This plate closes the far end of a gripper bar's hollow body and keeps its vacuum and exhaust apart. Take x from mid-width and y from the back face.

The body's end is 60 × 45 mm. It has two exhaust bores of 18 mm at (±13, 20), and above them a vacuum chamber up to 46 mm wide, from y 28.5 to 42.5, with a tongue down between the bores to y 14. A 1.5 mm gasket seals them. It reaches 25 mm either side of the middle from the bores up to y 34.5, 22 mm above that, and y 8 to 44 in height. It wants a fifth of squeeze.

Four M4 × 25 cap screws go in at (±25, 10) and (±25, 38), and must reach 9 mm into the body. Two 3 × 14 dowels at (±26.5, 15.5) stand 8 mm into it. The outer face lies 20 mm from the joint, to centre the cup row. Nothing may rise above the body's faces. The bar hangs on a robot, so grams count. We need 500 a year.

The only real load is the screws' clamping, so the work is in sealing and in losing weight. I mill the plate from 6061-T6, from both sides, and anodise it.

The gasket recess is 1.2 mm deep. The 1.5 mm sheet stands 0.3 mm proud, is squeezed by a fifth, and the plate still seats metal on metal.

Three pockets, in line with the two bores and the chamber, run 17 mm deep and leave a 3 mm floor. They take out about 12 cm³, or 33 g. They stay separate, because joining them would let exhaust air into the vacuum.

The screw heads sit in notches 4.2 mm deep, just below the surface. That leaves 15.8 mm under the head, so a 25 mm screw reaches 9.2 mm into the body. The notches are 9 mm wide and run out to the sides. The dowel holes are blind and hold 6 mm of each dowel.

The part in CadQuery (millimetres):

```python
"""Blind plate."""

import math
import cadquery as cq

WIDTH = 60
HEIGHT = 45
PLATE_T = 20
CORNER_R = 0.6
MOUTH_CHAMFER = 0.3
M4_CLEAR = 4.5
POINT_ANGLE = 118  # twist drills
BORE_X = 13
BORE_Y = 20
CHAMBER_W = 40
WING_TOP = 32.5
SCREW_X, SCREW_LOW, SCREW_HIGH = 25, 10, 38
DOWEL_X, DOWEL_Y, DOWEL_D, DOWEL_L = 26.5, 15.5, 3, 14  # ISO 2338
DOWEL_OUT = 8  # how far the dowels stand into the body
DOWEL_PILOT_D, DOWEL_IN, DOWEL_DRILLED = 2.8, DOWEL_L - DOWEL_OUT, DOWEL_L - DOWEL_OUT + 1  # in the plates
PLATE_CHAMFER = 0.5
NOTCH_W, NOTCH_DEEP = 9, 4.2
RECESS_DEEP = 1.2
RECESS_PLAY = 0.1
GASKET_LAND, GASKET_RIM, GASKET_WEB, GASKET_R = 2, 1, 3, 2.5
OPENING_D = 18  # in gaskets and plates, in line with the bores
WINDOW_W, WINDOW_H, WINDOW_Y = 36, 8, 36.5  # the same, in line with the chamber
HOLLOW_DEEP = 17  # pockets that lighten the blind plate
SCREWS = [(side * SCREW_X, y) for y in (SCREW_LOW, SCREW_HIGH) for side in (-1, 1)]
DOWELS = [(side * DOWEL_X, DOWEL_Y) for side in (-1, 1)]
BORES = [(side * BORE_X, BORE_Y) for side in (-1, 1)]


def taper(d_large, d_small, angle):
    """Length of a cone of that included angle between two diameters."""
    return (d_large - d_small) / 2 / math.tan(math.radians(angle / 2))


def turned(points):
    """The solid of revolution about z of a half section, given as (diameter, z)."""
    section = [(d / 2, z) for d, z in points]
    return cq.Workplane("XZ").polyline(section).close().revolve(360, (0, 0), (0, 1))


def blind_hole(d, deep, drill_d, drilled):
    """A tapped or reamed hole from z = 0 down, with a chamfered mouth, and the drilled hole and its point beyond."""
    beyond = [(drill_d, -drilled)] if drilled > deep else []
    return turned([(0, 0), (d + 2 * MOUTH_CHAMFER, 0), (d, -MOUTH_CHAMFER), (d, -deep), (drill_d, -deep), *beyond, (0, -drilled - taper(drill_d, 0, POINT_ANGLE))])


def gasket(thickness, play=0):
    """Round both bores and the chamber, inside the screws."""
    reach = OPENING_D / 2 + GASKET_WEB + play
    body = cq.Workplane("XY").slot2D(2 * (BORE_X + reach), 2 * reach).extrude(thickness)
    for width, top in (
        (2 * (BORE_X + reach), WING_TOP + GASKET_LAND + play),
        (CHAMBER_W + 2 * (GASKET_LAND + play), HEIGHT - GASKET_RIM + play),
    ):
        body = body.union(
            cq.Workplane("XY")
            .box(width, top - BORE_Y, thickness, centered=(True, False, False))
            .edges("|Z and >Y")
            .fillet(GASKET_R + play)
        )
    return body.translate((0, BORE_Y, 0))


recess = gasket(RECESS_DEEP, RECESS_PLAY)
dowel_hole = blind_hole(DOWEL_D, DOWEL_IN, DOWEL_PILOT_D, DOWEL_DRILLED).rotate((0, 0, 0), (1, 0, 0), 180)

plate = (
    cq.Workplane("XY")
    .box(WIDTH, HEIGHT, PLATE_T, centered=(True, False, False))
    .edges("|Z")
    .fillet(CORNER_R)
    .faces(">Z")
    .edges()
    .chamfer(PLATE_CHAMFER)
)
plate = (
    plate.copyWorkplane(cq.Workplane("XY", origin=(0, 0, PLATE_T)))
    .pushPoints([(math.copysign(WIDTH / 2, x), y) for x, y in SCREWS])
    .slot2D(WIDTH - 2 * SCREW_X + NOTCH_W, NOTCH_W)
    .cutBlind(-NOTCH_DEEP)
    .pushPoints(SCREWS)
    .hole(M4_CLEAR)
)
plate = plate.cut(recess)

# One for each bore and one for the chamber.
pockets = cq.Workplane("XY").pushPoints(BORES).circle(OPENING_D / 2).extrude(HOLLOW_DEEP)
window = cq.Workplane("XY", origin=(0, WINDOW_Y, 0)).slot2D(WINDOW_W, WINDOW_H).extrude(HOLLOW_DEEP)
plate = plate.cut(pockets).cut(window)

for x, y in DOWELS:
    plate = plate.cut(dowel_hole.translate((x, y, 0)))

result = plate
```
